Fitters reach the motor plugs inside a robot's elbow through a side opening, and this cover closes it against dust and fingers, with liquid sealant in the joint. With the elbow axis as datum, the opening is a disc of 78 mm radius joined to a shape with corners at (−104, −30), (−104, 50), (−58, 56), (−58, 104), (86, 106), (86, 10) and (−70, −36). The flat face round it reaches from x −146 to 135 and up to z 132, and ends below about 105 mm from the axis, where the cover may overhang slightly, with M6 threads at (−68, 115), (98, 118), (98, 44), (−116, 61), (−112, −40) and (24, −88). The cover moves with the arm, so it should be light, and carries nothing but a leaning hand; 400 a year.

A flat face and no load but a hand ask for a flat sheet. I laser-cut it from 4 mm aluminium 5052-H32, which weighs a third of steel at the same thickness, and paint it.

The outline follows the opening: a disc of 106 mm radius about the elbow axis below, and a stepped shape above. It laps the opening by about 20 mm or more all round, so the six screws stand near the middle of the lap and have metal on both sides.

The holes are 6.6 mm for M6. Corners are rounded to 8 mm, since hands meet them. All of it comes from one laser cut, with no bends and no threads.

CAD program (OpenSCAD, mm):

```openscad
// Side cover.

$fn = 96;

eps = 0.01;

CASE_SIDE = -272;
CASE_R = 110;
SIDE_COVER = [[-126, -48], [-128, 72], [-80, 78], [-78, 126], [110, 128], [108, 10], [0, 0], [-80, -56]];
SIDE_BOLTS = [[-68, 115], [98, 118], [98, 44], [-116, 61], [-112, -40], [24, -88]];
grip = 4;
clearance_d = 6.6;    // M6
corner_r = 8;

// A polygon, its inner and outer corners rounded to r.
module outline(points, r) {
    offset(r = r) offset(delta = -r)
        offset(r = -r) offset(delta = r)
            polygon(points);
}

module side_cover_blank() {
    union() {
        outline(SIDE_COVER, corner_r);
        circle(r = CASE_R - 4, $fn = 360);
    }
}

translate([0, CASE_SIDE, 0])
    rotate([90, 0, 0])
        difference() {
            linear_extrude(height = grip)
                side_cover_blank();

            // side cover screws
            for (p = SIDE_BOLTS)
                translate([p[0], p[1], -eps])
                    cylinder(d = clearance_d, h = grip + 2 * eps);
        }
```
